Where a 2.4 mm fibre cable leaves its plug, a sideways pull of 30 N must not bend it tighter than 10 mm radius, even with the cable drawn square to the plug. Design the piece that guards it. It is pushed on along the cable, without tools or glue, and stays on.

What it fits, in mm from the plug's rear flange (7.8 across):
- groove 4.8 across, from 0 to 1.5
- collar 5.6 across, from 1.5 to 2.5, with two flats 5.0 apart
- hexagonal crimp, 4.8 across flats and 5.2 over corners, from 2.5 to 8.5
- cone to 9.5, then a smaller hexagon, 3.05 across flats and 3.5 over corners, to 13.5

A nut with an 8.3 bore slides 3 mm back over the front end. There is room for 53 mm of length. Indoor racks, so it should resist flame. 400,000 a year.

Bending freely and then stopping is a matter of slots in a soft material. The boot is injection-moulded in flame-retardant TPE, 52 long, tapering from 7.9 to 4.6. The front clears the nut by 0.2 a side.

Inside, a 4.9 bead drops into the groove and catches the collar's round part by 0.35 a side. It stretches 14% to pass. The same 4.9 bore grips the crimp's corners.

The first 19 mm stay solid. Then come 14 rows of slots, 0.7 wide and 2.2 apart. Each row leaves two webs 1.5 wide, turned a quarter from the last, so the boot bends in every direction. In one plane every second row hinges. At the thin end a slot shuts after 0.7/2.42 = 0.29 rad per 4.4 mm, or 15 mm radius. Seven such rows allow about 100°. Diagonally, both sets hinge. Rows 1.6 apart in a boot 44 long would allow 8 mm there and miss the brief by 2 mm. With rows 2.2 apart in a boot 52 long, which the room allows, the diagonal stops at 4.4/(√2 × 0.29) = 10.7 mm. That is where the slots touch: 30 N squeezes soft TPE further, and only 0.7 mm is in hand. So a boot from a trial mould must first be pulled square with 30 N, in one plane and on the diagonal. If the cable bends tighter than 10 mm, the boot needs a harder grade.

Side slides in the mould form the slots.

The model, in CadQuery:

```python
"""Boot. z runs from the plug's nose towards the cable; the back of the rear flange, the brief's 0, is at BOOT_Z = 15.1."""

import cadquery as cq

LEAD_IN = 0.5
FLOAT = 3.0
EDGE = 0.15
CHAMFER = 0.3
SHOULDER_Z = 10.5
LIP_L = 0.8
BODY_L = SHOULDER_Z + LIP_L + FLOAT
FLANGE_L = 0.8
GROOVE_L = 1.5
COLLAR_D = 5.6
COLLAR_L = 1
BOOT_Z = BODY_L + FLANGE_L
COLLAR_Z = BOOT_Z + GROOVE_L
POST_Z = COLLAR_Z + COLLAR_L
BARREL_L = 6
STEP_L = 1
STEP_Z = POST_Z + BARREL_L  # the sleeve is pushed home against the collar
NECK_Z = STEP_Z + STEP_L
BOOT_D, BOOT_TAIL_D, BOOT_L, BOOT_EXIT = 7.9, 4.6, 52, 2.5
SLOT_ROWS, SLOT_Z, SLOT_PITCH, SLOT_W, WEB_W = 14, 34.8, 2.2, 0.7, 1.5  # at this pitch the slots touch at 10.7 mm radius on the diagonal
GRIP_BORE, THROAT_BORE = 4.9, 3.6  # the grip is also the bead that snaps in ahead of the collar
BOOT_END = BOOT_Z + BOOT_L
BOOT_BORE = [(COLLAR_D, BOOT_Z), (GRIP_BORE, BOOT_Z + LEAD_IN), (GRIP_BORE, COLLAR_Z - EDGE), (COLLAR_D, COLLAR_Z), (COLLAR_D, POST_Z),
             (GRIP_BORE, POST_Z + LEAD_IN), (GRIP_BORE, STEP_Z), (THROAT_BORE, NECK_Z + LEAD_IN), (BOOT_EXIT, BOOT_END)]


def revolved(*steps):
    """A solid of revolution about z through (diameter, z) steps."""
    points = [(0, steps[0][1]), *[(d / 2, z) for d, z in steps], (0, steps[-1][1])]
    return cq.Workplane("XZ").polyline(points).close().revolve(360, (0, 0), (0, 1))


boot = revolved((BOOT_D, BOOT_Z), (BOOT_TAIL_D, BOOT_END)).faces(">Z").edges().fillet(CHAMFER)
boot = boot.cut(revolved(*BOOT_BORE))

slots = (
    cq.Workplane("XY")
    .circle(BOOT_D / 2)
    .extrude(SLOT_W / 2, both=True)
    .cut(cq.Workplane("XY").box(2 * BOOT_D, WEB_W, 2 * SLOT_W))
)
for row in range(SLOT_ROWS):  # two slots a row, each row a quarter turn from the last
    boot = boot.cut(
        slots.rotate((0, 0, 0), (0, 0, 1), 90 * row).translate((0, 0, SLOT_Z + row * SLOT_PITCH))
    )

result = boot
```
